In two joints of a robot arm a small motor drives a toothed belt. This plate carries the motor on the casting and lets it slide to tighten the belt. Both joints use the same plate: 120 a year.

From the motor's axis, with x along the belt:
- Motor: 30 mm spigot, 2.5 high; four 4.5 mm flange holes on a 46 mm circle, of which those at 45° and 225° are used. Its body hangs into the casting.
- Casting: opening 52 (x) × 46 mm; M4 threads at x ±20, y ±29.
- Slide: 2 mm each way.
- The belt pulls the shaft with up to 60 N.
- The pulley starts at least 10 mm above the casting's face; plate and screw heads must stay below it.
- The motor's earth must pass through the plate to the casting.

Height decides this part. Under a pulley 10 mm up, an M4 head takes 4 mm, so a 4 mm plate leaves 2 mm free. The motor's screws come from its own side and thread into the plate, which keeps more heads out of the way.

That gives them only 4 mm of thread, and the fixing screws' heads bear on the narrow edges of slots. Both speak for C45 steel over aluminium.

Four slots, 4.5 mm wide and 8.5 mm long, give the 2 mm of slide each way. At 60 × 70 mm the plate covers the opening and rests on 12 mm of casting at both ends of its 70 mm.

The outline and slots are laser cut. The central hole is cut to 28 mm and milled to 30 mm for the spigot, because it sets the shaft's place. Zinc plating stops rust and still conducts, so the earth path holds; paint would break it.

The model, in FreeCAD:

```python
"""Motor plate."""

import FreeCAD as App
import Part
from FreeCAD import Vector
from math import cos, radians, sin

CLEAR = {3: 3.4, 4: 4.5, 5: 5.5, 6: 6.6, 8: 9, 10: 11}  # ISO 273 medium
LEAD = 0.5  # lead-in chamfer


def polar(radius, angle):
    return radius * cos(radians(angle)), radius * sin(radians(angle))


def slot(x, y, centres, width, height):
    a, r = centres / 2, width / 2
    outline = Part.Wire([
        Part.LineSegment(Vector(x - a, y - r, 0), Vector(x + a, y - r, 0)).toShape(),
        Part.Arc(Vector(x + a, y - r, 0), Vector(x + a + r, y, 0), Vector(x + a, y + r, 0)).toShape(),
        Part.LineSegment(Vector(x + a, y + r, 0), Vector(x - a, y + r, 0)).toShape(),
        Part.Arc(Vector(x - a, y + r, 0), Vector(x - a - r, y, 0), Vector(x - a, y - r, 0)).toShape(),
    ])
    return Part.Face(outline).extrude(Vector(0, 0, height))


MOTOR_50_SPIGOT, MOTOR_50_PCD = 30, 46
MOTOR_PLATE, MOTOR_PLATE_SLOTS, MOTOR_PLATE_T = (60, 70), (40, 58), 4

# slides along x to tighten the belt
width, height = MOTOR_PLATE
plate = Part.makeBox(width, height, MOTOR_PLATE_T, Vector(-width / 2, -height / 2, 0))
corners = [e for e in plate.Edges if e.BoundBox.ZLength > MOTOR_PLATE_T / 2]
plate = plate.makeFillet(5, corners)

for x in (-MOTOR_PLATE_SLOTS[0] / 2, MOTOR_PLATE_SLOTS[0] / 2):
    for y in (-MOTOR_PLATE_SLOTS[1] / 2, MOTOR_PLATE_SLOTS[1] / 2):
        plate = plate.cut(slot(x, y, 4, CLEAR[4], MOTOR_PLATE_T))

# seat for the motor's spigot, with its lead-in at z = 0
r = MOTOR_50_SPIGOT / 2
plate = plate.cut(Part.makeCylinder(r, MOTOR_PLATE_T + 2, Vector(0, 0, -1)))
plate = plate.cut(Part.makeCone(r + LEAD, r, LEAD))

# tapped holes for the motor's screws
for angle in (45, 225):
    x, y = polar(MOTOR_50_PCD / 2, angle)
    plate = plate.cut(Part.makeCylinder(4 / 2, MOTOR_PLATE_T + 2, Vector(x, y, -1)))

result = plate
Part.show(result)
```
